Shaft ends stick out of both ends of a robot's lower arm and need a closed cap against rain, grit and fingers. The cap sits on a flat cover with a rounded end of 78 mm radius, centred on the shaft. Four M4 screws on a 144 mm circle, a quarter turn apart, are available. From the cover's face, the tallest shaft end rises 6 mm at the centre, inside a 36 mm boss. An arm cable swings past about 38 mm above the same face. The cap carries no load but knocks. Each robot has two, so 20 are made a year.

Twenty a year don't pay for press tools, but a round cap can be spun over one simple former. I use 1.5 mm 5052, which forms well and stands weather.

A flat lid on a rim would drum and dent, so the crown is domed, with an inner radius of about 67 mm, and turns into the flat rim by a 6 mm knuckle that the sheet can follow. Inside it is 24 mm deep, far more than the shaft needs; outside it ends at 25.5 mm, which leaves the cable some 12 mm.

The rim is 153 mm across. It covers the screw circle with 4.5 mm to spare and stays 1.5 mm inside the cover's edge. Four 4.5 mm holes are drilled after trimming. The screws sit some 100 mm apart, too far to press a bare 1.5 mm rim tight, and rain would creep under it. So I bed the rim on a bead of flange sealant all round, inside the screws. A cap that has been taken off needs a fresh bead.

CAD program (CadQuery, mm):

```python
"""Lower dome, drawn upside down: z = 0 is the inside of its crown, and the rim meets the cover's face at z = 24.
The rim is bedded on flange sealant inside the screws, which isn't drawn."""

from math import atan2, cos, degrees, radians, sin
import cadquery as cq

RIM_PCD = {"Lower": 144, "Forearm": 127}
DOME_R = 54
DOME_H = 24
DOME_T = 1.5
DOME_EDGE = 4.5
CLEAR = {3: 3.4, 4: 4.5, 5: 5.5, 6: 6.6, 8: 9, 10: 11, 12: 13}


def polar(r, angle, centre=(0, 0)):
    return centre[0] + r * cos(radians(angle)), centre[1] + r * sin(radians(angle))


def circle_of(pcd, count, start=0, centre=(0, 0)):
    return [polar(pcd / 2, start + 360 * k / count, centre) for k in range(count)]


def rim_screws(link):
    """A quarter turn apart, the first on +x."""
    return circle_of(RIM_PCD[link], 4)


def dome_line(link, out):
    """Crown, knuckle and rim of the dome, that far outside its inner face."""
    knuckle = 6
    crown = (DOME_R**2 + DOME_H**2) / (2 * DOME_H) - knuckle
    angle = degrees(atan2(DOME_R, crown + knuckle - DOME_H))
    return ([polar(crown + out, f * angle - 90, (0, crown)) for f in (0, 0.5, 1)],
            [polar(knuckle - out, 90 + f * angle, (DOME_R, DOME_H - knuckle)) for f in (1, 0.5, 0)], (RIM_PCD[link] / 2 + DOME_EDGE, DOME_H - out))


link = "Lower"

crown, knuckle, rim = dome_line(link, 0)
crown_out, knuckle_out, rim_out = dome_line(link, DOME_T)
dome = (
    cq.Workplane("XZ")
    .moveTo(0, 0)
    .threePointArc(crown[1], crown[2])
    .threePointArc(knuckle[1], knuckle[2])
    .lineTo(*rim)
    .lineTo(*rim_out)
    .lineTo(*knuckle_out[2])
    .threePointArc(knuckle_out[1], knuckle_out[0])
    .threePointArc(crown_out[1], (0, -DOME_T))
    .close()
    .revolve(360, (0, 0), (0, 1))
    .faces(">Z")
    .workplane(origin=(0, 0, DOME_H))
    .pushPoints(rim_screws(link))
    .hole(CLEAR[4])
)

result = dome
```
